The last reducer of a robot arm needs a housing that carries it on the wrist. Distances run along the tool axis from the wrist's front face.

1. Wrist face: 65 × 72 mm, with four M4 threads at ±26 and ±29 mm and an O-ring 55 mm in diameter, which must be covered.
2. The reducer's body is 48 mm in diameter. It passes right through and centres in the wrist as well.
3. The reducer's flange seats 26 mm out. It is 66 mm round with two flats 58 mm apart, and has eight M3 screws on a 57 mm circle, in two groups of four away from the flats.
4. Peak loads: 34 N m bending, 15 N m twist.
5. Coolant must not get in along the reducer's body.
6. 800 a year.

Both ends are given: a rectangle at the wrist and a flatted ring at the reducer. I join them in the simplest way, a 6 mm foot with the ring standing on it. The ring keeps the reducer's own outline, so it doesn't jut out past the flange that it carries.

The 48 mm bore runs straight through, since the reducer's body does the centring on both sides. That leaves a wall of 5 mm at the flats and 9 mm elsewhere. The M3 threads keep 3 mm of metal on either side. A groove in the bore takes an O-ring against the reducer's body, and 3.8 mm of wall remains behind it at the flats.

At 34 N m each foot screw carries at most about 34 / 0.052 / 2 = 330 N, little for an M4. Their heads clear the ring by 2.4 mm.

Two set-ups on a mill make it from 6061 billet. A casting would need the same cuts and a pattern besides. It is tumbled and painted.

The part in build123d (millimetres):

```python
"""Flange housing. x runs along the tool axis from the wrist's centre; the wrist's front face lies at x = 46."""

import math
from typing import NamedTuple
from build123d import *

FINE_PITCH = {10: 1, 12: 1.5, 14: 1}
PITCH = {3: 0.5, 4: 0.7, 5: 0.8, 6: 1, 8: 1.25, **FINE_PITCH}
CLEARANCE = {3: 3.4, 4: 4.5, 5: 5.5, 6: 6.6, 8: 9}
COUNTERBORE = {3: 6, 4: 8, 5: 10, 6: 11}
LEAD_IN = 0.5
GLAND_WIDE = 2
GLAND_DEEP = 1.15
WRIST_UNIT_BODY = 48  # diameter of the reducer's body
J6_UNIT_RING = 66
J6_UNIT_FLATS = 58
J6_UNIT_PCD = 57
J6_SCREW_ANGLES = (48, 76, 104, 132, 228, 256, 284, 312)


class Gland(NamedTuple):
    """An O-ring's groove: in a face, about this diameter, or in the wall of a bore of this diameter. out is the way to the open side."""
    d: float
    level: float
    out: Vector
    in_bore: bool = False
    at: tuple = (0, 0, 0)


WRIST_HALF = 32.5
WRIST_FACE = 46
WRIST_BLOCK = 36
J6_FOOT = 6
J6_SEAT = 72
J6_SCREW = (26, 29)
CUT = Mode.SUBTRACT
KEEP = Mode.INTERSECT
X, Y, Z = Vector(1, 0, 0), Vector(0, 1, 0), Vector(0, 0, 1)
ORIGIN = Vector(0, 0, 0)


def polar(r, angle):
    return r * math.cos(math.radians(angle)), r * math.sin(math.radians(angle))


def both(*spots):
    """The spots and their mirror images in the first coordinate."""
    return [(side * u, v) for u, v in spots for side in (1, -1)]


def on_x(x, spots):
    return [Vector(x, y, z) for y, z in spots]


def across(way, level):
    """The sketch plane square to X (y, z), Y (x, z) or Z (x, y) at that level."""
    return Plane.YZ.offset(level) if way == X else Plane.XZ.offset(-level) if way == Y else Plane.XY.offset(level)


def rounded(u0, u1, v0, v1, r):
    """The four corner discs of a rectangle."""
    return [(u1 - r, v0 + r, r), (u1 - r, v1 - r, r), (u0 + r, v1 - r, r), (u0 + r, v0 + r, r)]


def outline(discs, inset=0):
    """The face inside a band laid anticlockwise round discs (u, v, radius); a negative radius is a hollow."""
    discs = [(Vector(u, v), r - inset if r < 0 else max(r - inset, 0.5)) for u, v, r in discs]
    if len(discs) == 1:
        return Face(Wire.make_circle(discs[0][1], Plane(discs[0][0])))
    runs = []
    for (p, r), (q, s) in zip(discs, discs[1:] + discs[:1]):
        out = (q - p).normalized().rotate(Axis.Z, -math.degrees(math.acos((r - s) / (q - p).length)))
        runs.append((p + out * r, q + out * s))
    return Face(Wire([edge for (a, b), (c, _) in zip(runs, runs[1:] + runs[:1]) for edge in (Edge.make_line(a, b), Edge.make_tangent_arc(b, b - a, c))]))


def prism(way, discs, start, end, inset=0, draft=0):
    """That outline extruded along an axis; with draft it narrows toward its end."""
    face = across(way, start) * outline(discs, inset)
    if not draft:
        return Solid.extrude(face, way * (end - start))
    face = face if face.normal_at().dot(way) * (end - start) > 0 else -face
    return Solid.extrude_taper(face, way * (end - start), draft)


def spun(profile, way=Z, at=ORIGIN):
    """A profile of (radius, level) turned about an axis."""
    profile = [p for k, p in enumerate(profile) if p != profile[k - 1]]
    solid = Solid.revolve(Face(Wire.make_polygon([(r, 0, z) for r, z in profile])), 360, Axis.Z)
    return solid.moved(Plane(at, z_dir=way).location)


def rod(d, start, end, way=Z, at=ORIGIN):
    return Solid.make_cylinder(d / 2, abs(end - start), Plane(Vector(at) + way * min(start, end), z_dir=way))


def seat(d, mouth, floor, way=Z, at=ORIGIN, lead=LEAD_IN):
    """A bore from its mouth to its floor, with a lead-in chamfer."""
    inward = math.copysign(lead, floor - mouth)
    return spun([(0, mouth - inward), (d / 2 + lead, mouth - inward), (d / 2 + lead, mouth), (d / 2, mouth + inward), (d / 2, floor), (0, floor)], way, at)


class Holes(NamedTuple):
    """Like holes: their mouths, the way out of them, and a counterbore if they have one."""
    at: list
    out: Vector
    d: float
    depth: float
    kind: str = "plain"  # plain, tapped or reamed
    through: bool = True
    head: float = 0
    sunk: float = 0


def tapped(at, out, m, depth, through=False, head=0, sunk=0):
    return Holes(at, out, m, depth, "tapped", through, head, sunk)


def clearance(at, out, m, depth, sunk=0):
    return Holes(at, out, CLEARANCE[m], depth, head=COUNTERBORE[m] if sunk else 0, sunk=sunk)


def drilled(*rows):
    """The rooms of these holes; blind threads and reamed holes have the drill's run-out under them."""
    rooms = []
    for row in rows:
        r, low = row.d / 2, -row.depth - (0.5 if row.through else 0)
        profile = [(0, 0.5), (r, 0.5), (r, low), (0, low)]
        if row.sunk:
            profile[1:2] = [(row.head / 2, 0.5), (row.head / 2, -row.sunk), (r, -row.sunk)]
        if not row.through and row.kind != "plain":
            core, run_out = (r - PITCH[row.d] / 2, 2 * PITCH[row.d]) if row.kind == "tapped" else (r - 0.1, 1)
            profile[-1:] = [(core, low), (core, low - run_out), (0, low - run_out)]
        room = spun(profile)
        rooms += [room.moved(Plane(p, z_dir=row.out).location) for p in row.at]
    return rooms


def gland_place(gland):
    """The middle of a groove's O-ring."""
    along = Vector(*map(abs, gland.out))
    return Plane(Vector(gland.at) + along * gland.level - gland.out * (0 if gland.in_bore else GLAND_DEEP / 2), z_dir=gland.out).location


def gland_room(gland):
    if gland.in_bore:
        return rod(gland.d + 2 * GLAND_DEEP, -GLAND_WIDE / 2, GLAND_WIDE / 2).moved(gland_place(gland))
    return (rod(gland.d + GLAND_WIDE, -GLAND_DEEP / 2, GLAND_DEEP) - rod(gland.d - GLAND_WIDE, -GLAND_DEEP, 2 * GLAND_DEEP)).moved(gland_place(gland))


J6_SCREWS = both(J6_SCREW, (J6_SCREW[0], -J6_SCREW[1]))
J6_UNIT_SCREWS = [polar(J6_UNIT_PCD / 2, a) for a in J6_SCREW_ANGLES]
FLANGE_GLAND = Gland(WRIST_UNIT_BODY, J6_SEAT - 14, X, True)
J6_FOOT_OUTLINE = rounded(-WRIST_HALF, WRIST_HALF, -WRIST_BLOCK, WRIST_BLOCK, 3)
J6_HOUSING_HOLES = [clearance(on_x(WRIST_FACE + J6_FOOT, J6_SCREWS), X, 4, J6_FOOT), tapped(on_x(J6_SEAT, J6_UNIT_SCREWS), X, 3, 8.5)]


def flatted_ring():
    with BuildSketch() as ring:
        Circle(J6_UNIT_RING / 2)
        Rectangle(J6_UNIT_FLATS, 2 * J6_UNIT_RING, mode=KEEP)
    return ring.face()


with BuildPart() as housing:
    add(prism(X, J6_FOOT_OUTLINE, WRIST_FACE, WRIST_FACE + J6_FOOT))
    extrude(across(X, WRIST_FACE) * flatted_ring(), amount=J6_SEAT - WRIST_FACE, dir=X)
    add(seat(WRIST_UNIT_BODY, J6_SEAT, WRIST_FACE - 1, X), mode=CUT)
    add(gland_room(FLANGE_GLAND), mode=CUT)
    add(drilled(*J6_HOUSING_HOLES), mode=CUT)

result = housing.part
```
